A tool clamp is worked by a 3 mm key through a 4 mm hole in the side of a spindle nose, and this part covers that hole while the spindle runs at 25,000 rpm. The nose is 37.4 mm across. Measured from the tool face, the key hole lies at 5 mm and 90 degrees, a 2 mm pin standing 1.6 mm out of the nose at 6 mm and 180 degrees, and a sprung 2.5 mm ball at 7.6 mm and 0 degrees. A seal ring leaves room up to 10.8 mm, 43 mm wide over the last 1.8 mm. A finger must open and close it, it must stay where it is put, and it may hardly disturb the balance; 200 yearly.

A light ring that turns on the nose does this with one piece. It is turned from 6061-T6 with a 37.5 mm bore and a 41 mm outside, and anodised yellow so that it is easy to find. A 42.2 mm bead near the front gives the finger a hold.

The pin runs in a 2.2 mm slot that allows 40 degrees of turn and also keeps the ring from coming off. The ring's own 4 mm hole meets the key hole at the open end. Two 1.5 mm holes, 40 degrees apart, catch the ball when the ring is open or shut.

Slot and holes leave one side lighter. A scallop 1 mm deep in the bore, at 313 degrees, takes metal from the heavy side and brings the ring back close to balance.

CAD program (CadQuery, mm):

```python
"""Closing ring.

z = 0 lies 10.5 mm behind the tool face, and z runs toward the rear of the spindle; angles run clockwise as seen from the tool.
"""

from math import cos, radians, sin
import cadquery as cq

edge_break = 0.3
tool_face = -10.5
nose_d = 37.5
clamp_z, key_hole_d = tool_face + 5, 4
ring_d, ring_front, ring_rear = 41, -8.4, -0.3
bead_d, bead_rear = 42.2, -6.3
key_hole_angle, ring_turn = 90, 40
detent_z = -2.9
detent_hole_d = 1.5
stop_angle = 180
stop_z = -4.5
stop_slot_w = 2.2
balance_angle, balance_d, balance_depth = 313, 30, 1  # a scallop in the bore offsets the slot and the holes
balance_z, balance_w = -7.8, 3.5


def polar(r, angle):
    return r * cos(radians(angle)), r * sin(radians(angle))


def radial_pin(d, angle, z):
    """A cylinder that runs from the shaft axis out through the ring."""
    return (
        cq.Workplane("YZ", origin=(0, 0, z))
        .circle(d / 2)
        .extrude(bead_d)
        .rotate((0, 0, 0), (0, 0, 1), angle)
    )


balance_xy = polar((nose_d - balance_d) / 2 + balance_depth, balance_angle)
closing_ring_profile = [
    (nose_d / 2, ring_front + edge_break), (nose_d / 2 + edge_break, ring_front),
    (bead_d / 2 - 0.6, ring_front), (bead_d / 2, ring_front + 0.6),
    (bead_d / 2, bead_rear - 0.3), (ring_d / 2, bead_rear),
    (ring_d / 2, ring_rear - edge_break), (ring_d / 2 - edge_break, ring_rear),
    (nose_d / 2 + edge_break, ring_rear), (nose_d / 2, ring_rear - edge_break),
]

ring = cq.Workplane("XZ").polyline(closing_ring_profile).close().revolve(360, (0, 0, 0), (0, 1, 0))

slot_bore = nose_d - 2
slot = (
    cq.Workplane("XZ")
    .moveTo((slot_bore + bead_d) / 4, stop_z)
    .rect((bead_d - slot_bore) / 2, stop_slot_w)
    .revolve(ring_turn, (0, 0, 0), (0, 1, 0))
    .rotate((0, 0, 0), (0, 0, 1), stop_angle - ring_turn)
)
ring = ring.cut(slot)
for angle in (stop_angle, stop_angle - ring_turn):
    ring = ring.cut(radial_pin(stop_slot_w, angle, stop_z))
for angle in (0, -ring_turn):
    ring = ring.cut(radial_pin(detent_hole_d, angle, detent_z))
ring = ring.cut(radial_pin(key_hole_d, key_hole_angle - ring_turn, clamp_z))

scallop = cq.Workplane("XY", origin=(*balance_xy, balance_z)).circle(balance_d / 2).extrude(balance_w)
result = ring.cut(scallop)
```
